This link joins the shoulder and elbow reducers of a welding robot. Both output faces lie in one plane; x is forward and z up from the shoulder axis.

- Shoulder output: 160 mm across, 18 M10 grouped round 60°, 180° and 300°, twelve at radius 66 mm, 8° and 24° to either side of these, and six at 47 mm, 12° to either side.
- Elbow output, at z = 730 mm: 112 mm across, nine M10 at radius 42 mm, on 30°, 150° and 270° and 27° to either side of each.
- Peak torque: 3,060 N m at the shoulder, 1,029 N m at the elbow. Stiffness matters most.
- Stop pins of 25 mm point toward the reducers at (−46, 143) and (−72, 653). Lugs on the neighbours sweep to 7 mm from the plane; a hit at full speed bends a pin, which is then renewed.
- Gauge pins of 8 mm enter at (−78.2, 103.8) and (−13.1, 636.9).
- Grease is fed into the middle of each output.
- Cable clips with M6 screws sit on the outside at (−24, 195), (−26, 550), (−106, 270) and (−106, 490).
- 400 a year.

Stiffness between two faces 730 mm apart calls for a closed box. I cast it in ductile iron round one sand core, about 130 × 76 mm at the waist with 14 mm walls. With its rounded corners this section has a modulus of about 125 cm³. The shoulder's peak gives 3,060 N m / 125 cm³ = 24 MPa, so deflection governs.

The core's two openings, in the side facing the reducers, are bored to 52 mm and closed by plugs. Both ends stay solid round the bolts.

The bolts lie in two drop-shaped recesses, which leave 20 mm of iron under their heads. At 48 kN each and a friction of 0.12, the shoulder's 18 hold 6.2 kN m.

Both reducer seats are machined from one side, so they share a plane. The body starts 4 mm behind it and clears the sweeping lugs by 11 mm. The elbow pin's socket is 40 mm deep, with a knock-out hole behind it for changing a bent pin. The shoulder pin's socket is 35 mm deep. Were it blind, a bent pin couldn't be driven out, so a hole of 8.5 mm runs on through the 41 mm or so of iron behind it. The cable clipped at (−24, 195) crosses this hole's mouth, and is unclipped and moved aside before a pin is changed. Four raised pads carry the clips.

The part in CadQuery (millimetres):

```python
"""Upper arm. The origin is on the shoulder axis; the reducers' output faces lie at y = -95, and the arm extends from them toward -y."""

import math
import cadquery as cq


def toward(length, angle, origin=(0, 0)):
    return origin[0] + length * math.cos(math.radians(angle)), origin[1] + length * math.sin(math.radians(angle))


UPPER_ARM = 730
STOCK = 3  # on cast faces that are machined
LEAD = 0.5  # lead-in chamfer
OVERCUT = 12  # a cut clears all stock this far above its face
PITCH = {6: 1, 8: 1.25}
CLEAR = {10: 11}
DRILL_POINT = 140
J3_AT = (0, UPPER_ARM)
J2_CLUSTERS = [toward(r, cluster + angle) for cluster in (60, 180, 300) for r, angle in ((66, -24), (66, -8), (66, 8), (66, 24), (47, -12), (47, 12))]
J2_CARRIER, J2_REDUCER_FACE = 160, 43
J3_OUTPUT_BOLTS = [toward(42, cluster + angle, J3_AT) for cluster in (30, 150, 270) for angle in (-27, 0, 27)]
J3_CARRIER = 112
STOP_D = 25
STOP_SHANK = 35
ELBOW_STOP_SHANK = 40
BUFFER_D = 42
ZERO_PIN = 8
J2_SEAT = -52
J2_ZERO_ANGLE = 127
J2_ZERO = toward(130, J2_ZERO_ANGLE)
ARM_FACE, ARM_PARTING, ARM_FLOOR, ARM_PAD, ARM_WALL = J2_SEAT - J2_REDUCER_FACE, -115, -123, -176, 14
ARM = [(-98, -98, 98, -140, -99), (4, -98, 98, -146, -99), (60, -99, 84, -154, -99), (130, -106, 46, -168, -99), (200, -118, 22, -174, -99), (300, -129, 5, -175, -99),
       (400, -132, 0, -175, -99), (500, -125, 5, -175, -99), (570, -112, 17, -172, -99), (640, -92, 40, -160, -99), (690, -79, 63, -149, -99),
       (728, -72, 72, -143, -99), (802, -72, 72, -138, -99)]  # z; x from, to; y from, to
ARM_ROWS = [(*row, 4.5, ARM_PARTING) for row in ARM]
ARM_ROOM = [(*row, 4.5, -135) for row in [(160, -111, 34, -171, -99), *ARM[4:8], (575, -111, 18, -171, -99)]]
SHOULDER_SCOOP, ELBOW_SCOOP = ((0, 0), 88, (-30, 92), 38), ((0, UPPER_ARM), 62, (-32, 634), 38)  # centre and radius of each end
J2_STOP, J3_STOP, J3_ZERO_ANGLE = toward(150, 108), toward(105, 227, J3_AT), 262
J3_STOP_BOSS = ARM_FACE - ELBOW_STOP_SHANK - 7  # it backs the pin's socket at the edge of the recess
J3_ZERO = toward(94, J3_ZERO_ANGLE, J3_AT)
CORE_HOLES, CORE_HOLE_D, CORE_PLUG_Y = [(-58, 260), (-62, 470)], 52, -101.5
CONDUIT_CLIPS, WELD_CLIPS = [(-24, 195), (-26, 550)], [(-106, 270), (-106, 490)]
TOOLING_HOLES = [(-46, 90), (-26, 104), (-30, 655), (-26, 618)]
SIDES = {"+Y": (0, 1, 0), "-Y": (0, -1, 0)}


def at(side, level, spot=(0, 0)):
    """A place on a side, with z pointing out of it."""
    return cq.Location(cq.Plane((spot[0], level, spot[1]), (1, 0, 0), SIDES[side]))


def group(shapes):
    return cq.Workplane().newObject(shapes)


def pad(start, spot, length):
    """A cast pad for a clip, with draft and rounded corners."""
    outline = cq.Sketch().rect(length, 28).vertices().fillet(8)
    return cq.Workplane("XZ", origin=(spot[0], start, spot[1])).placeSketch(outline).extrude(start - ARM_PAD + STOCK, taper=4).val()


def boss(side, start, end, spot, d, taper=2):
    """A round cast boss, d across at its end."""
    height = abs(end - start)
    return cq.Solid.makeCone(d / 2 + height * math.tan(math.radians(taper)), d / 2, height).moved(at(side, start, spot))


def turned(profile, side, top, spots):
    """A profile revolved about z, at each of the spots."""
    tool = cq.Workplane("XZ").polyline(profile).close().revolve(360, (0, 0, 0), (0, 1, 0)).val()
    return [tool.moved(at(side, top, spot)) for spot in spots]


def bore(side, top, floor, spots, d):
    depth, r = abs(top - floor), d / 2
    return turned([(0, -depth), (r, -depth), (r, OVERCUT), (0, OVERCUT)], side, top, spots)


def seat(side, top, floor, spots, d):
    depth, r = abs(top - floor), d / 2
    return turned([(0, -depth), (r, -depth), (r, -LEAD), (r + LEAD, 0), (r + LEAD, LEAD), (0, LEAD)], side, top, spots)


def drill(side, top, floor, spots, d, pilot=None, further=0):
    """Drilled holes; a pilot hole of its own diameter goes further than the floor."""
    depth, r = abs(top - floor), d / 2
    deep, pilot_r = depth + further, (pilot or d) / 2
    profile = [(0, -deep - pilot_r / math.tan(math.radians(DRILL_POINT / 2))), (pilot_r, -deep)]
    profile += [(pilot_r, -depth), (r, -depth)] if pilot else []
    return turned(profile + [(r, LEAD), (0, LEAD)], side, top, spots)


def ream(side, top, floor, spots, d):
    return drill(side, top, floor, spots, d, round(d - 0.2, 1), 1)


def tap(side, top, floor, spots, d):
    return drill(side, top, floor, spots, d, round(d - PITCH[d] + 0.01, 1), 2 * PITCH[d])


def section(x, y0, y1, z0, z1, n, mid, slope):
    """The outline across X at x: y0 to y1 wide at height mid, z0 to z1 high. n: 2 an ellipse, 3 full, 6 nearly square. Both halves lean in from mid by slope, the draft."""
    y, half, edges = (y0 + y1) / 2, (y1 - y0) / 2, []
    for high in (z1 - mid, z0 - mid):
        lean = min(slope * abs(high), 0.6 * half)
        turns = [k * math.pi / 400 for k in range(401)]
        rise = [abs(math.sin(t)) ** (2 / n) if 0 < k < 400 else 0 for k, t in enumerate(turns)]
        fine = [cq.Vector(x, y + (half - lean * r) * math.copysign(abs(math.cos(t)) ** (2 / n), math.cos(t)), mid + high * r) for t, r in zip(turns, rise)]
        run = [0]
        for a, b in zip(fine, fine[1:]):
            run.append(run[-1] + (b - a).Length)
        points = [fine[0]]
        for k in range(1, 12):
            s = run[-1] * k / 12
            i = max(j for j in range(400) if run[j] <= s)
            points.append(fine[i] + (fine[i + 1] - fine[i]) * ((s - run[i]) / (run[i + 1] - run[i])))
        points.append(fine[-1])
        ways = [cq.Vector(0, -lean, way * high).normalized() * (run[-1] / 12) for way in (1, -1)]
        edges.append(cq.Edge.makeSpline(points, tangents=ways, parameters=list(range(13)), scale=False))
    return cq.Wire.assembleEdges(edges)


def rounded(s, depth, how):
    """Rows that close the end s over depth: a barrel about "z" (which narrows at its tip, for draft), or "flat" with an edge of that radius."""
    x, y0, y1, z0, z1, n, mid = s
    y, out = (y0 + y1) / 2, []
    for f in (0.12, 0.2, 0.3, 0.4, 0.5, 0.6, 0.7, 0.8, 0.87, 0.93, 0.97, 0.99, 1):
        fy, fz = {"z": (f, 1 - (1 - f) ** 4 * 1.3), "flat": (1, 1)}[how]
        edge = abs(depth) * (1 - f) * (how == "flat")
        out.append((x + depth * (1 - math.sqrt(1 - f * f)), y + (y0 - y) * fy + edge, y + (y1 - y) * fy - edge, mid + (z0 - mid) * fz + edge, mid + (z1 - mid) * fz - edge, n, mid))
    return out


def even(rows):
    """Rows at even steps, on curves that pass through the given ones and never overshoot them: a loft through uneven sections bulges."""
    steps = [math.hypot(b[0] - a[0], max(abs(v - u) for u, v in zip(a[1:5], b[1:5]))) for a, b in zip(rows, rows[1:])]
    rates = [[(v - u) / h for u, v in zip(a, b)] for a, b, h in zip(rows, rows[1:], steps)]
    slopes = [rates[0], *([2 * p * q / (p + q) if p * q > 0 else 0 for p, q in zip(a, b)] for a, b in zip(rates, rates[1:])), rates[-1]]
    out, count = [], min(max(round(sum(steps) / 15), 20), 40)
    for i in range(count):
        s, k = i * sum(steps) / (count - 1), 0
        while k < len(steps) - 1 and s > steps[k]:
            s, k = s - steps[k], k + 1
        t, h = s / steps[k], steps[k]
        out.append(tuple((1 + 2 * t) * (1 - t) ** 2 * a + t * (1 - t) ** 2 * h * p + t * t * (3 - 2 * t) * b + t * t * (t - 1) * h * q
                         for a, b, p, q in zip(rows[k], rows[k + 1], slopes[k], slopes[k + 1])))
    return out


def laid(rows, wall, start, end):
    if wall:
        def slope(k, i):
            a, b = rows[max(k - 1, 0)], rows[min(k + 1, len(rows) - 1)]
            return (b[i] - a[i]) / (b[0] - a[0])

        rows = [(r[0], *(r[i] + wall * math.hypot(1, slope(k, i)) * (1 if i % 2 else -1) for i in range(1, 5)), *r[5:]) for k, r in enumerate(rows)]
    for way, (depth, how) in ((1, start), (-1, end)):
        first, *rest = rows[::way]
        first = (first[0] + way * wall, *first[1:])
        rows = (rounded(first, way * (depth - wall), how) + rest)[::way]
    return even(rows)


UPRIGHT = cq.Plane((0, 0, 0), (0, 0, 1), (0, 1, 0))  # rows run along z, and the mould opens along y


def body(rows, start, end, wall=0.0, draft=1.5):
    """A smooth upright solid through rows (x, y0, y1, z0, z1, n, mid).
    start, end: (depth, "z" or "flat") closes that end inside the first or last x, round or with an edge radius, and the next row lies further in than depth.
    With wall: the room inside."""
    rows = laid(rows, wall, start, end)
    near = [(rows[max(k - 1, 0)], rows[min(k + 1, len(rows) - 1)]) for k in range(len(rows))]
    steep = [min(math.hypot(1, max(abs(b[1] - a[1]), abs(b[2] - a[2])) / (b[0] - a[0])), 4) for a, b in near]
    place = cq.Location(UPRIGHT)
    return cq.Workplane(obj=cq.Solid.makeLoft([section(*r, math.tan(math.radians(draft)) * s).moved(place) for r, s in zip(rows, steep)]))


def scoop(hub, hub_r, end, end_r):
    """The drop-shaped recess in which a hub's bolts lie."""
    heading = math.degrees(math.atan2(end[1] - hub[1], end[0] - hub[0]))
    spread = math.degrees(math.acos((hub_r - end_r) / math.dist(hub, end)))
    wide = [toward(hub_r, -heading + a, (hub[0], -hub[1])) for a in (spread, 180, -spread)]
    narrow = [toward(end_r, -heading + a, (end[0], -end[1])) for a in (-spread, 0, spread)]
    return (
        cq.Workplane(cq.Plane((0, ARM_PAD, 0), (1, 0, 0), (0, 1, 0)))
        .moveTo(*wide[0])
        .threePointArc(wide[1], wide[2])
        .lineTo(*narrow[0])
        .threePointArc(narrow[1], narrow[2])
        .close()
        .extrude(ARM_FLOOR - ARM_PAD, taper=4)
        .faces(">Y")
        .edges()
        .fillet(7)
        .val()
    )


arm_skin = (
    body(ARM_ROWS, start=(-ARM[0][0], "z"), end=(ARM[-1][0] - UPPER_ARM, "z"))
    .union(group([boss("+Y", ARM_PARTING, ARM_FACE + 5, spot, d, 5) for spot, d in (((0, 0), 172), (J3_AT, 124), (J2_STOP, BUFFER_D), (J3_STOP, BUFFER_D))]))
    .union(group([pad(-140, (u - 14.5, v), 51) for u, v in CONDUIT_CLIPS]))
    .union(group([pad(-135, (u + 9, v), 42) for u, v in WELD_CLIPS]))
    .cut(group([scoop(*SHOULDER_SCOOP), scoop(*ELBOW_SCOOP)]))
    .union(group([boss("-Y", ARM_PARTING, J3_STOP_BOSS, toward(4, 0, J3_STOP), 36, 3)]))
)

arm_core = body(ARM_ROOM, start=(26, "flat"), end=(26, "flat"), wall=ARM_WALL).union(
    group([boss("+Y", -130, -60, spot, CORE_HOLE_D - 10) for spot in CORE_HOLES])
)

arm = arm_skin.cut(arm_core)

# hub faces and clip pads
arm = arm.cut(cq.Workplane().box(220, STOCK + OVERCUT, 920, centered=False).translate((-110, ARM_FACE + 2, -110)))
arm = arm.cut(cq.Workplane().box(160, STOCK + OVERCUT, 430, centered=False).translate((-140, ARM_PAD - STOCK - OVERCUT, 160)))

# core holes with their plug seats, bolt seats and the grease inlets' plug seats
arm = arm.cut(group(
    bore("+Y", -99, CORE_PLUG_Y, CORE_HOLES, CORE_HOLE_D + 8)
    + bore("+Y", -99, -116, CORE_HOLES, CORE_HOLE_D)
    + bore("-Y", ARM_FLOOR, ARM_FLOOR + 8, J2_CLUSTERS + J3_OUTPUT_BOLTS, 17)
    + bore("-Y", ARM_FLOOR, ARM_FLOOR + 2, [(0, 0), J3_AT], 17)
))

# carrier seats and stop pin sockets
arm = arm.cut(group(
    seat("+Y", ARM_FACE + 2, ARM_FACE, [(0, 0)], J2_CARRIER)
    + seat("+Y", ARM_FACE + 2, ARM_FACE, [J3_AT], J3_CARRIER)
    + seat("+Y", ARM_FACE + 2, ARM_FACE + 2 - STOP_SHANK, [J2_STOP], STOP_D)
    + seat("+Y", ARM_FACE + 2, ARM_FACE + 2 - ELBOW_STOP_SHANK, [J3_STOP], STOP_D)
))

# tooling holes, carrier bolts, knock-out holes, zero pins, grease ways and clip screws
arm = arm.cut(group(
    drill("-Y", ARM_FLOOR, -96, TOOLING_HOLES, 6.8)
    + drill("+Y", ARM_FACE, ARM_FLOOR - 1, J2_CLUSTERS + J3_OUTPUT_BOLTS, CLEAR[10])
    + drill("+Y", ARM_FACE + 2 - STOP_SHANK, ARM_PAD, [J2_STOP], 8.5)  # right through to the outside
    + drill("+Y", ARM_FACE + 2 - ELBOW_STOP_SHANK, J3_STOP_BOSS - 16, [J3_STOP], 8.5)
    + ream("+Y", -99, -166, [J2_ZERO], ZERO_PIN)
    + ream("+Y", -99, ARM_FLOOR - 1, [J3_ZERO], ZERO_PIN)
    + tap("-Y", ARM_FLOOR + 2, ARM_FLOOR + 14, [(0, 0), J3_AT], 8)
    + drill("-Y", ARM_FLOOR + 2, ARM_FACE + 1, [(0, 0), J3_AT], 5)
    + tap("-Y", ARM_PAD, ARM_PAD + 12, CONDUIT_CLIPS + WELD_CLIPS, 6)
))

result = arm
```
